Two channels stand back to back to form a lifting beam, and their ends need tying together. The webs are 19.05 mm apart and 76.2 mm deep. We need one piece at each end of the beam, 2,000 a year.

Take the beam's end and its underside as datums. A shackle bow hangs in the same gap on a pin 38.1 mm in from the end and 25.4 mm up. Swinging, the bow reaches 45 mm up, and it needs a few millimetres more so that it can be lifted while the pin goes in. Nothing may stand above the channels' tops or past their ends.

The pin loads the webs off their shear centres, so each channel tries to roll outward at the top with up to 17 N m. The piece has to hold the two against each other. Indoor use, with knocks.

The two channels roll in opposite directions, so a solid block welded between the webs sets one moment against the other. It belongs at the top, where the webs would part and where there is room over the bow.

I use mild steel flat bar, 19.05 x 25.4 mm, sawn to 76.2 mm and deburred. The bar's thickness sets the gap with no machining. Standing 25.4 mm high and flush with the channels' tops, it leaves the space below 50.8 mm free, almost 6 mm over the swinging bow.

Bending across the gap is slight: 17,000 N mm / (76.2 x 25.4² / 6) = 2.1 MPa. The length is there for the welds and to hold the webs parallel over the pin. The block sits 6.35 mm in from the beam's end, which leaves a corner for a weld down each side.

CAD program (CadQuery, mm):

```python
"""Spacer, centred on the origin: x along the beam, y across the gap, z up.

In the beam its middle lies 44.45 mm in from the end and 63.5 mm above the underside.
"""

import cadquery as cq

INCH = 25.4
GAP = 3 / 4 * INCH
SPACER_LENGTH = 3 * INCH
SPACER_HEIGHT = 1 * INCH

result = cq.Workplane("XY").box(SPACER_LENGTH, GAP, SPACER_HEIGHT)
```
